Behind a removable hatch in the side of a robot vehicle sits a drive wheel. This part borders the opening, holds the hatch, and holds the skirt round it. Positions are from the axle's vertical line and from the ground.

- Wheel: 176 mm across, centre 88 mm up, moves 7 mm up and down, and comes out sideways through the opening once the skirt is off, which runs on under the hatch from 25 to 46 mm up.
- Floor plate: steel, top at 31 mm, cut away for 100 mm to each side of the axle.
- Hatch: 1.5 mm steel sheet on the outer face. Two 6 mm pins, 8 mm long, stand on its back at ±130 mm, 148 mm up.
- Four disc magnets, 15 × 5 mm, at ±119 mm, 115 and 180 mm up, pull the hatch on.
- Skirt: 1.5 mm sheet on the same face, held by M6 screws from outside at ±156 mm, 76 mm up. Nuts can't be reached.
- Room: ±200 mm, up to 225 mm.
- 200 a year.

An arch answers this: two legs on the floor plate and a bar over the wheel. It is cut by laser from 6 mm S235. That thickness gives the M6 screws six turns of thread, and lets the 5 mm magnets lie in their holes without standing out.

The opening is 208 mm wide and ends at 184 mm. The wheel passes with 16 mm on each side, and at the top of its travel, at 183 mm, it clears the bar by 1 mm.

The frame is 336 mm wide and 202 mm high over the ground. Its legs are 64 mm wide, so magnets, pins and skirt screws all find room beside the opening; 7.4 mm of steel remains inside the magnets.

The magnet holes are 15.2 mm, for glue. The pin holes are 6.6 mm: the pins carry the hatch's weight and place it, and the magnets only have to pull.

CAD program (FreeCAD, mm):

```python
"""Hatch frame, drawn lying flat: x runs from the axle's line, and y is the height over the ground."""

import FreeCAD as App
import Part
from FreeCAD import Vector

GROUND = 25  # clear under the chassis
HATCH = ((152, 206), (128, 56))  # half length and height, at the top and at the bottom
POST_SCREW_Z = (76, 177)
HATCH_SCREW_X = 156
FLOOR_T = 6
TAB_T = 6
FLOOR_TOP = GROUND + FLOOR_T
WHEEL_D = 176
MAGNETS = [(x, z) for x in (-119, 119) for z in (115, 180)]
HATCH_PINS, HATCH_PIN = [(-130, 148), (130, 148)], (6, 8)

width = 2 * HATCH_SCREW_X + 24
frame = Part.makeBox(width, HATCH[0][1] - 4 - FLOOR_TOP, TAB_T, Vector(-width / 2, FLOOR_TOP, 0))

opening_w, opening_h = WHEEL_D + 32, 2 * WHEEL_D + 16
opening = Part.makeBox(opening_w, opening_h, TAB_T, Vector(-opening_w / 2, -opening_h / 2, 0))
opening = opening.makeFillet(15, [e for e in opening.Edges if e.BoundBox.ZLength > TAB_T / 2])

cuts = [opening]
for x, y in MAGNETS:
    cuts.append(Part.makeCylinder(15.2 / 2, TAB_T, Vector(x, y, 0)))
for x, y in HATCH_PINS:
    cuts.append(Part.makeCylinder(HATCH_PIN[0] / 2 + 0.3, TAB_T, Vector(x, y, 0)))
for side in (-1, 1):
    cuts.append(Part.makeCylinder(6 / 2, TAB_T, Vector(side * HATCH_SCREW_X, POST_SCREW_Z[0], 0)))

for c in cuts:
    frame = frame.cut(c)

result = frame
Part.show(result)
```
